- Sits inside a hollow steel post, between its front wall and a roller axle, where one M8 bolt clamps the axle to the post. Exercise bench, two a bench: 20,000 a year.
- Datum: inner face of the post's front wall, 2 mm thick, with an 8.5 mm hole for the bolt.
- The axle is a 25.4 mm round tube lying across the post. Its nearest point is 4.35 mm behind the datum.
- The post is 34.1 mm wide inside. The spacer must go in endways through a 26 mm round hole in the post's side.
- The bolt pulls with 12.5 kN. It must first draw the axle onto the edges of its holes while the wall flexes by 0.1 to 0.3 mm, and only then clamp solid.

The job is pure compression between a flat wall and a round axle, so the spacer is a small block with one flat face and one cradle. Pressed and sintered steel gives that shape straight from the die, with no machining, which pays at 20,000 a year. Steam blackening protects it.

At the bottom of the cradle it is 4.15 mm thick. That leaves 0.2 mm of the 4.35 mm for the wall to flex before the stack goes solid.

It is 31 mm long, so it nearly fills the post's 34.1 mm and can't wander, and its 16 x 5.5 mm section passes the 26 mm side hole with ease. The flat face has about 438 mm² round its 8.5 mm bolt hole, but the wall bows in to meet it and bears mainly under the bolt's 16 mm washer. On those 144 mm², 12.5 kN presses with about 87 MPa, a quarter of the S355 wall's yield.

The cradle is 1.35 mm deep and has the axle's own radius, which squares the spacer to the axle. Flat lands of about 2.3 mm on each side of it spare the punch a sharp edge.

CAD program (CadQuery, mm):

```python
"""Axle spacer."""

import cadquery as cq

INCH = 25.4
HEAVY_WALL = 2
POST = 1.5 * INCH
AXLE_D = INCH
AXLE_BOLT_HOLE = 8.5
SPACER_L, SPACER_W, SPACER_H, SPACER_GAP = 31, 16, 5.5, 0.2


axle = (
    cq.Workplane("YZ", origin=(0, 0, POST / 2 - HEAVY_WALL - SPACER_GAP))
    .circle(AXLE_D / 2)
    .extrude(SPACER_L / 2, both=True)
)

spacer = (
    cq.Workplane("XY")
    .rect(SPACER_L, SPACER_W)
    .extrude(SPACER_H)
    .edges("|Z")
    .fillet(1)
    .faces(">Z")
    .workplane(origin=(0, 0, 0))
    .hole(AXLE_BOLT_HOLE)
    .cut(axle)
)

result = spacer
```
